An aluminium piston rod in an air-operated valve needs an end that an inductive sensor can see. The same piece has to close the rod's air passage. Datum: the rod's end face.

- The rod is 6.9 mm across, with a 0.3 mm chamfer, and is tapped M2.5 x 0.45, 5.3 mm deep, into the passage.
- It passes through a 7 mm bore and works in the M8x1 thread above it, just below the sensor.
- The sensor's face is 1.7 mm above the datum when the valve is open and 2.3 mm when shut. It needs a 0.5 mm gap to switch at "open".
- Passage pressure is up to 6.2 bar; thread sealant is allowed.
- It is screwed in from above, before the rod goes into its bore.
- -10 to 60 C, in room air.
- 5,000 pieces a year.

Inductive sensors respond best to magnetic steel, and the piece lives in room air without plating, so I take ferritic 430 stainless. It is a small screw, turned and threaded from bar.

The head is as wide as the bore sensibly allows: 6.5 mm, 0.25 mm clear all round. It is 1.2 mm thick, which leaves the 0.5 mm gap when open and 1.1 mm when shut.

The shank is 4.5 mm long and stops 0.8 mm short of the end of the tapping, so the head seats first. Below the head a relief, 1.9 mm across and 0.9 mm long, lets the thread run out and the head lie flat on its sealant. Air pushes it out with only about 3 N.

A slot across the top, 1 mm wide and 0.5 mm deep, takes a screwdriver.

The model, in OpenSCAD:

```openscad
// Target. Steel for the sensor to see; its shank plugs the rod's air passage.

$fn = 96;

EDGE = 0.3;
TARGET_D = 6.5;
TARGET_T = 1.2;
SLOT_W = 1;
SLOT_DEEP = 0.5;
SHANK_D = 2.5;
SHANK_L = 4.5;
SHANK_RELIEF_D = 1.9;
SHANK_RELIEF_W = 0.9;
eps = 0.01;

module target() {
    difference() {
        rotate_extrude()
            polygon([
                [0, -SHANK_L],
                [SHANK_D / 2 - EDGE, -SHANK_L],
                [SHANK_D / 2, -SHANK_L + EDGE],
                [SHANK_D / 2, -SHANK_RELIEF_W],
                [SHANK_RELIEF_D / 2, -SHANK_RELIEF_W],
                [SHANK_RELIEF_D / 2, 0],
                [TARGET_D / 2, 0],
                [TARGET_D / 2, TARGET_T],
                [0, TARGET_T]
            ]);
        translate([-TARGET_D / 2 - eps, -SLOT_W / 2, TARGET_T - SLOT_DEEP])
            cube([TARGET_D + 2 * eps, SLOT_W, SLOT_DEEP + eps]);
    }
}

target();
```
